Please design the upright part of the flat border round a bookcase cabinet. It closes the front of a hollow column and is what people see first.

Its datum is the column's centre line at mid-height. Behind it stand the front edges of two 18 mm boards, centred 50 mm to either side, so the column is 118 mm wide. Each board has 8 mm dowel holes at 300 and 900 mm above and below the middle. Rails close the border above and below, 1028 mm from the middle, and will take their thickness from this part.

A cupboard door hinged just inside the column opens to 110° and sweeps past the stile's inner edge. Anything more than 25 mm in front of the boards would be hit. Loads are only knocks and leaning hands. The joint is permanent and the room heated. 1600 a year.

The door's sweep limits the thickness to 25 mm. I choose 18 mm pine, painted, which leaves the open door about 3 mm of sideways clearance and is still thick enough for blind dowel holes: 12 mm deep from behind, with 6 mm of wood left under the paint.

The strip is 118 mm wide, flush with both boards, and 2056 mm long, to fit between the rails. Its grain is upright like theirs, so the long glue joints don't shear as moisture changes. Eight dowels place it on the two edges while the glue sets.

The two long front corners are eased by 1.5 mm, because paint wears through on a sharp corner. The ends stay square to butt on the rails. The hole pattern is symmetrical, so the same strip fits either column. It is sawn to size, eased and drilled in a jig.

CAD program (OpenSCAD, mm):

```openscad
// Stile.

$fn = 96;

HEIGHT = 2290;
BOARD = 18;
EASE = 1.5;
STILE_W = 118;
RAIL_H = 115;
GLIDE_H = 4;
DOWEL_D = 8;
DOWEL_FACE = 12;
STILE_DOWEL_Z = [-900, -300, 300, 900];
SIDE_H = HEIGHT - GLIDE_H;
STILE_H = SIDE_H - 2 * RAIL_H;
SIDE_X = (STILE_W - BOARD) / 2;  // from a column's middle

eps = 0.01;

// Board with the two front corners eased
module board() {
    linear_extrude(height = STILE_H, center = true)
        polygon([
            [-STILE_W / 2 + EASE, -BOARD],
            [STILE_W / 2 - EASE, -BOARD],
            [STILE_W / 2, -BOARD + EASE],
            [STILE_W / 2, 0],
            [-STILE_W / 2, 0],
            [-STILE_W / 2, -BOARD + EASE]
        ]);
}

// Blind dowel holes in the back face
module stile_dowels() {
    for (x = [-SIDE_X, SIDE_X], z = STILE_DOWEL_Z)
        translate([x, eps, z])
            rotate([90, 0, 0])
                cylinder(d = DOWEL_D, h = DOWEL_FACE + eps);
}

module stile() {
    difference() {
        board();
        stile_dowels();
    }
}

stile();
```
